The carriage of a syringe pump links ball nut, linear guide and plunger. Datum: back of the face plate (x), pump's mid-plane (y), plunger pin's axis (z); mm.

- Ball nut: on an 8 mm screw, axis x -20, y 7.5. Body 14 x 12, flange on top at z 24, four M3 on a 21 circle at 60, 120, 240 and 300 degrees. The flange's holes are 3.4. The nut must be free to shift 0.15 all round to find the screw's axis.
- Guide block: mounting face at x -10, centre y -17, z 12. M3 threads 16 apart in z, 15 in y, 3 deep; its near edge is at y -7.
- Plunger pin: 8 mm, points forward at y 0. Force up to 149 N, acting at x 20.
- Switch flag: 3 mm pin pointing back at y 19, z 8.
- Room: y ±29.5, x 0 to -33.
- 60 mm stroke, 20 mm/s.
- One a year.

The plunger pushes 40 mm in front of the screw, so 149 N makes a 6 N m moment that has to reach the guide. I mill nut seat, pin seat and guide flange from one block of 6061, with no joint between them, and anodise it.

The body is 28.5 x 29 x 31 mm round the screw. Its front stops 1.5 mm short of the face plate. A wing 7.5 mm thick reaches sideways over the guide block; M3 x 10 screws pass it and enter the block by 2.5 of its 3 mm.

The nut drops into a 14.5 mm bore, 0.25 mm free all round, so its flange's holes set the float at 0.2 mm. It is tightened once it has settled. Below the seat a 10 mm passage clears the screw.

The pin's reamed hole is 10 mm deep. It stays below the nut's seat and 3.7 mm clear of the screw's passage. The flag's hole is 3.1 mm, for retaining compound, and 6 deep.

CAD program (build123d, mm):

```python
"""Carriage. Joins the ball nut, the guide block and the plunger pin; z = 0 on the pin's axis."""

import math
from build123d import *

UP = (0, 0, 1)
RIGHT = (1, 0, 0)
LEFT = (-1, 0, 0)
BACK = (0, 1, 0)
HIGH = (Align.CENTER, Align.CENTER, Align.MAX)
CUT = Mode.SUBTRACT
SIDES = (-1, 1)


def at(x, y, z, axis=UP, across=None):
    """A place whose z runs along axis and whose x runs along across."""
    return Location(Plane((x, y, z), x_dir=across or (BACK if axis[0] else RIGHT), z_dir=axis))


PITCH = {2: 0.4, 3: 0.5, 4: 0.7, 5: 0.8}
CLEARANCE = {2: 2.4, 3: 3.4, 4: 4.5, 5: 5.5}
LEAD_IN = 0.5
PIN_D = 8
PIN_SEAT = 10
PIN_DRILL, PIN_DRILL_DEPTH = PIN_D - 0.2, PIN_SEAT + 0.6
SCREW_X = -20
SCREW_Y = 7.5
GUIDE_Y = -17
GUIDE_H = 10
GUIDE_BLOCK_Z = 12
GUIDE_BLOCK_HOLES = (16, 15)
CARRIAGE_X, CARRIAGE_Y, CARRIAGE_Z = (-30, -1.5), (-6, 23), (-7, 24)
CARRIAGE_WING_Y, CARRIAGE_WING_T = -28.5, 7.5
BALL_NUT_D = 14
BALL_NUT_L = 12
BALL_NUT_PCD = 21
SCREW_PASSAGE = 10
BALL_NUT_FLOAT = 0.25  # all round: the nut finds the screw's axis before its flange is tightened
BALL_NUT_SEAT = BALL_NUT_D + 2 * BALL_NUT_FLOAT
FLAG_Y = 19
FLAG_Z = 8
FLAG_SEAT = 6
FLAG_SEAT_D = 3.1
BLOCK_THREAD = 7  # depth of the M3 threads for the ball nut's flange
WING_HOLES = [at(-GUIDE_H - CARRIAGE_WING_T, GUIDE_Y + s * GUIDE_BLOCK_HOLES[1] / 2, GUIDE_BLOCK_Z + t * GUIDE_BLOCK_HOLES[0] / 2, LEFT) for s in SIDES for t in SIDES]
BALL_NUT_HOLES = [(BALL_NUT_PCD / 2 * math.cos(math.radians(a)), BALL_NUT_PCD / 2 * math.sin(math.radians(a))) for a in (60, 120, 240, 300)]
BALL_NUT_TAPS = [at(SCREW_X + x, SCREW_Y + y, CARRIAGE_Z[1]) for x, y in BALL_NUT_HOLES]
PIN_HOLE, FLAG_HOLE = at(CARRIAGE_X[1], 0, 0, RIGHT), at(CARRIAGE_X[0], FLAG_Y, FLAG_Z, LEFT)


def block(x, y, z, mode=Mode.ADD):
    """A box between two values of each of x, y and z."""
    with Locations((min(x), min(y), min(z))):
        Box(*(abs(b - a) for a, b in (x, y, z)), align=Align.MIN, mode=mode)


def drilled(places, d, depth):
    with Locations(*places):
        Cylinder(d / 2, depth, align=HIGH, mode=CUT)


def tapped(places, size, depth):
    """Blind threads, drilled three pitches deeper."""
    drilled(places, size, depth)
    drilled(places, size - PITCH[size], depth + 3 * PITCH[size])


def rims(part, radius):
    return part.edges().filter_by(GeomType.CIRCLE).filter_by(lambda e: abs(e.radius - radius) < 1e-3)


with BuildPart() as carriage:
    block(CARRIAGE_X, CARRIAGE_Y, CARRIAGE_Z)
    block((-GUIDE_H - CARRIAGE_WING_T, -GUIDE_H), (CARRIAGE_WING_Y, CARRIAGE_Y[0]), CARRIAGE_Z)
    drilled(WING_HOLES, CLEARANCE[3], CARRIAGE_WING_T)
    seat = at(SCREW_X, SCREW_Y, CARRIAGE_Z[1])
    drilled([seat], SCREW_PASSAGE, CARRIAGE_Z[1] - CARRIAGE_Z[0])
    drilled([seat], BALL_NUT_SEAT, BALL_NUT_L + 1)
    chamfer(rims(carriage, BALL_NUT_SEAT / 2).sort_by(Axis.Z)[-1], LEAD_IN)
    tapped(BALL_NUT_TAPS, 3, BLOCK_THREAD)
    drilled([PIN_HOLE], PIN_DRILL, PIN_DRILL_DEPTH)
    drilled([PIN_HOLE], PIN_D, PIN_SEAT)
    chamfer(rims(carriage, PIN_D / 2).sort_by(Axis.X)[-1], LEAD_IN)
    drilled([FLAG_HOLE], FLAG_SEAT_D, FLAG_SEAT)

result = carriage.part
```
